The printing beam at the end of a robot arm consists of two parallel side frames, and six of these parts tie them together and keep them square. The frames' inner faces are 240 mm apart. At each place the part meets an aluminium bar 40 mm high and 40 mm deep, with an 8.2 mm slot along each face and a 9 mm hole straight through its middle. The print head is driven along one side only: up to 900 N, acting 110 mm from the beam's centre line, tries to push one frame ahead of the other. Every gram hangs at the end of the arm, in rain and concrete splash. At ten robots a year that makes 60 pieces.

The joint at each end has to resist twisting, not just hold a distance. The push amounts to 900 × 0.11 = 99 N·m.

A 40 × 40 mm slotted profile, sawn square to 240 mm, covers the full height of the bar it meets. One M8 screw through the bar into the profile's core pulls the faces together. The screw's 13 mm head bears only on the lips of the bar's slot, about 32 mm² in all, so the preload is kept to 4 kN, a torque of some 6.4 N·m. That presses the lips with 125 N/mm²; 10 kN would crush them with 310. An edge begins to open at the preload times a sixth of the width: 4,000 × 0.040 / 6 = 27 N·m. A single joint couldn't hold the whole load, but six members share it, at 99 / 6 = 16.5 N·m each, and the joints stay shut with a margin of 1.6.

The core hole is 6.8 mm, the right size for an M8 thread, so each end is simply tapped 20 mm deep. The piece weighs 0.58 kg; solid aluminium of that size would weigh 1.04 kg. Left bare, it stands the rain; concrete splashes must be rinsed off.

The part in build123d (millimetres):

```python
"""Cross member."""

import math
from typing import NamedTuple
from build123d import *

PITCH = {3: 0.5, 4: 0.7, 5: 0.8, 6: 1, 8: 1.25, 10: 1.5, 12: 1.75, 16: 2, 20: 1.5, 24: 3}  # ISO 261: coarse, but M20 fine
TAP_RUN_OUT = 3  # pitches of drilled hole under a thread
DRILL_POINT = 140
SIDES = (-1, 1)
X = Vector(1, 0, 0)
Y = Vector(0, 1, 0)


def facing(normal, x=0, y=0, z=0):
    """The plane through a point that looks along one of the axes."""
    return Plane((x, y, z), x_dir=Y if normal.X else X, z_dir=normal)


def grid(dx, dy, about=((0, 0),)):
    return tuple((x + i * dx / 2, y + j * dy / 2) for x, y in about for i in SIDES for j in SIDES)


def row(count, pitch, y=0):
    return tuple(((k - (count - 1) / 2) * pitch, y) for k in range(count))


class Holes(NamedTuple):
    """Like holes in one face. kind: through, bored, tapped, tapped through or reamed; sink: a counterbore's diameter and depth."""
    face: Plane
    at: tuple
    d: float
    depth: float
    kind: str = "through"
    sink: tuple = ()


class Guide(NamedTuple):
    length: float
    rail_w: float
    rail_h: float
    height: float
    block_w: float
    block_l: float
    screw: int
    rail_at: tuple
    block_at: tuple


PROFILE = 40
CHORD_Y = 140
BEAM_POST = 120
BEAM_PLATE_T = 15
CHORD_Z = (-BEAM_PLATE_T - PROFILE / 2, -BEAM_PLATE_T - BEAM_POST - 1.5 * PROFILE)
HEAD_GUIDE = Guide(1060, 23, 22, 40, 48, 124, 6, row(7, 160), grid(50, 35))
SADDLE_Z, BRIDGE_Z = CHORD_Z[1] - PROFILE / 2 - HEAD_GUIDE.height, CHORD_Z[0] + PROFILE / 2 + HEAD_GUIDE.height
STEM_L = BRIDGE_Z - SADDLE_Z


class Stock(NamedTuple):
    """A length of bar, tube or profile along x: w along y, h along z."""
    kind: str
    w: float
    h: float
    length: float
    wall: float = 0
    holes: tuple = ()


CROSS_MEMBER, STEM = (Stock("profile", PROFILE, PROFILE, length, holes=tuple(Holes(facing(X * s, s * length / 2), ((0, 0),), 8, 20, "tapped through") for s in SIDES)) for length in (2 * CHORD_Y - PROFILE, STEM_L))


def outline(points, plane=Plane.XY, radius=0):
    """A sketch of a polygon, with its corners rounded if a radius is given."""
    with BuildSketch(plane) as sketch:
        with BuildLine():
            Polyline(*points, close=True)
        make_face()
        if radius:
            fillet(sketch.vertices(), radius)
    return sketch.sketch


def cutters(plane, points, at=((0, 0),)):
    """A revolved (r, z) profile at each point of a plane."""
    tool = Solid.revolve(outline(points, Plane.XZ).face(), 360, Axis.Z)
    return [tool.moved(plane.location * Pos(x, y)) for x, y in at]


def drill(*patterns):
    holes = []
    for h in patterns:
        r = h.d / 2
        mouth = [(0, 0), (h.sink[0] / 2, 0), (h.sink[0] / 2, -h.sink[1]), (r, -h.sink[1])] if h.sink else [(0, 0), (r, 0)]
        end = [(r, -h.depth), (0, -h.depth)]
        if h.kind == "tapped":
            core, deep = r - PITCH[h.d] / 2, h.depth + TAP_RUN_OUT * PITCH[h.d]
            end = [(r, -h.depth), (core, -h.depth), (core, -deep), (0, -deep - core / math.tan(math.radians(DRILL_POINT / 2)))]
        holes += cutters(h.face, mouth + end, h.at)
    if holes:
        add(holes, mode=Mode.SUBTRACT)


def slotted_profile():
    """The corners of the 40 x 40 profile with four slots of 8."""
    h = PROFILE / 2
    half = [(h, 2 - h), (h, -4.1), (h - 4, -4.1), (h - 4, -10), (h - 7, -10), (h - 12, -4.5)]
    side = half + [(u, -v) for u, v in half[::-1]]
    return [(u * c - v * s, u * s + v * c) for c, s in ((1, 0), (0, 1), (-1, 0), (0, -1)) for u, v in side]


stock = CROSS_MEMBER

with BuildPart() as bar:
    with BuildSketch(Plane.YZ):
        if stock.kind == "rect":
            Rectangle(stock.w, stock.h)
        elif stock.kind == "box":
            RectangleRounded(stock.w, stock.h, 2 * stock.wall)
            RectangleRounded(stock.w - 2 * stock.wall, stock.h - 2 * stock.wall, stock.wall, mode=Mode.SUBTRACT)
        elif stock.kind == "profile":
            Polygon(*slotted_profile(), align=None)
            Circle(3.4, mode=Mode.SUBTRACT)
        else:
            Circle(stock.w / 2)
            if stock.wall:
                Circle(stock.w / 2 - stock.wall, mode=Mode.SUBTRACT)
    extrude(amount=stock.length / 2, both=True)
    drill(*stock.holes)

result = bar.part
```
